A fixed housing holds a 62 mm gear motor inside a track's drive drum and carries one drum bearing; heights run outward from its gear-side face. The motor has a 32 mm pilot and six M4 threads on a 52 mm circle, and the gear side needs three 8 mm planet pins at 26.25 mm radius and three M5 standoffs at 28 mm radius, alternating every 60°. The bearing, 70 x 90 x 10 mm, starts at 69.5 mm; the drum's bore round the housing is 77 mm before it and 90 mm beside it. A frame plate at 93 mm offers a 68 mm bore and six M5 clearance holes on a 78 mm circle, and takes the motor's heat. Peak loads are 170 N·m, 3.0 kN of belt pull and 1.4 kN at this end of each pin, and a fifth more when the motor's brake falls; 3,000 a year.

Motor, planets and drum must share one axis, so I turn a single cup from 6061-T6 bar. Aluminium also leads the motor's heat to the frame plate.

The 62.2 mm bore leaves a thin gap for heat paste. Its closed end is 8 mm thick and carries all the gear-side holes: the motor's countersunk screws fall between the pins and standoffs, 30° apart. Each pin seats 6.5 mm deep, with a smaller vent hole behind it. Its pressure is about 1,400 / (8 x 5.7) = 31 MPa, and 37 MPa when the brake falls.

Outside, the wall is turned to 69 mm so that the bearing slides over it to its 70 mm seat. A 75 mm shoulder stops the inner ring. Behind it, an 88 mm flange clears the drum's 90 mm bore and gives the six M5 threads over 12 mm of metal. A 3 mm spigot centres the cup in the plate.

CAD program (FreeCAD, mm):

```python
"""Motor sleeve."""

import math
import FreeCAD as App
import Part
from FreeCAD import Vector

CLEAR = {3: 3.4, 4: 4.5, 5: 5.5, 6: 6.6, 8: 9}  # clearance holes, ISO 273 medium
SINK = 2.24  # a countersink's diameter over its screw's, ISO 10642
LEAD_IN = 0.5
FRAME_X = 80.5  # from the vehicle's middle to the face that carries the track's frame
INNER_T = 2.5
INNER_X = FRAME_X + INNER_T
OUTER_X = 200
TRACK_MID = (INNER_X + OUTER_X) / 2
FRAME_W = OUTER_X - INNER_X
DRUM_L = FRAME_W - 2
DRUM_SEAT_L = 22.5
THIN = (70, 90, 10)
SHAFT_PRESS = 0.01
MODULE = 1.25
SUN_TEETH = 21
PLANET_TEETH = 21
GEAR_W = 12
GEAR_SHIM = 0.5
PLANET_R, PLANET_ANGLES = MODULE * (SUN_TEETH + PLANET_TEETH) / 2, (0, 120, 240)
PIN_D = 8
PIN_PRESS = 0.03
PIN_SEAT = 6.5
PIN_VENT = 5
CARRIER_T, SHOULDER_D, TIE_R, TIE_ANGLES = 11, 75, 28, (60, 180, 300)
GEAR_X = INNER_X + CARRIER_T + GEAR_SHIM
SLEEVE_X = GEAR_X + GEAR_W + GEAR_SHIM
SLEEVE_L, SLEEVE_WALL, SLEEVE_BORE, SLEEVE_SPIGOT = OUTER_X - SLEEVE_X, 8, 62.2, (68, 3)  # heat paste fills the gap round the motor
FLANGE_D, FLANGE_PCD, SIX = 88, 78, range(30, 360, 60)
MOTOR_PILOT = 32
MOTOR_PCD = 52


def turned(profile):
    """A solid of revolution about z through corners (radius, z)."""
    points = [Vector(r, 0, z) for r, z in profile]
    face = Part.Face(Part.makePolygon(points + points[:1]))
    return face.revolve(Vector(0, 0, 0), Vector(0, 0, 1), 360)


def polar(radius, degrees):
    return radius * math.cos(math.radians(degrees)), radius * math.sin(math.radians(degrees))


PIN_AT = [polar(PLANET_R, a) for a in PLANET_ANGLES]
TIE_AT = [polar(TIE_R, a) for a in TIE_ANGLES]
MOTOR_SCREW_AT = [polar(MOTOR_PCD / 2, a) for a in SIX]
FLANGE_SCREW_AT = [polar(FLANGE_PCD / 2, a) for a in SIX]
SLEEVE_SEAT = TRACK_MID + DRUM_L / 2 - DRUM_SEAT_L - SLEEVE_X  # where the outer bearing begins
SLEEVE_RELIEF, SLEEVE_PLAY = 69, 0.06


def sleeve_outside():
    """Radius and height, from the closed end to the spigot."""
    seat, shoulder, (spigot, reach) = (THIN[0] + SHAFT_PRESS) / 2, SLEEVE_SEAT + THIN[2], SLEEVE_SPIGOT
    spigot = (spigot - SLEEVE_PLAY) / 2
    return [(SLEEVE_RELIEF / 2 - LEAD_IN, 0), (SLEEVE_RELIEF / 2, LEAD_IN), (SLEEVE_RELIEF / 2, SLEEVE_SEAT - 2), (seat, SLEEVE_SEAT - 0.5), (seat, shoulder), (SHOULDER_D / 2, shoulder), (SHOULDER_D / 2, shoulder + 1),
            (FLANGE_D / 2, shoulder + 1), (FLANGE_D / 2, SLEEVE_L), (spigot, SLEEVE_L), (spigot, SLEEVE_L + reach - LEAD_IN), (spigot - LEAD_IN, SLEEVE_L + reach)]


def make_motor_sleeve():
    """A cup round the gear motor; z = 0 is the face towards the gears."""
    top, bore, pilot = SLEEVE_L + SLEEVE_SPIGOT[1], SLEEVE_BORE / 2, MOTOR_PILOT / 2
    sleeve = turned([(pilot, 0), *sleeve_outside(), (bore + 1, top), (bore, top - 1), (bore, SLEEVE_WALL), (pilot + LEAD_IN, SLEEVE_WALL), (pilot, SLEEVE_WALL - LEAD_IN)])

    press, mouth, end, vent = (PIN_D - PIN_PRESS) / 2, PIN_D / 2 + 0.3, PIN_D / 2 - 0.1, PIN_VENT / 2
    pin_hole = turned([(0, 0), (mouth, 0), (press, mouth - press), (press, PIN_SEAT - 0.5), (end, PIN_SEAT - 0.5),
                       (end, PIN_SEAT), (vent, PIN_SEAT), (vent, SLEEVE_WALL), (0, SLEEVE_WALL)])
    clear, sink = CLEAR[4] / 2, SINK * 4 / 2
    screw_hole = turned([(0, 0), (sink, 0), (clear, sink - clear), (clear, SLEEVE_WALL), (0, SLEEVE_WALL)])

    holes = [pin_hole.translated(Vector(x, y, 0)) for x, y in PIN_AT]
    holes += [Part.makeCylinder(2.5, SLEEVE_WALL, Vector(x, y, 0)) for x, y in TIE_AT]  # M5
    holes += [screw_hole.translated(Vector(x, y, 0)) for x, y in MOTOR_SCREW_AT]
    shoulder = SLEEVE_SEAT + THIN[2]
    holes += [Part.makeCylinder(2.5, SLEEVE_L - shoulder, Vector(x, y, shoulder)) for x, y in FLANGE_SCREW_AT]  # M5
    return sleeve.cut(holes).removeSplitter()


result = make_motor_sleeve()
Part.show(result)
```
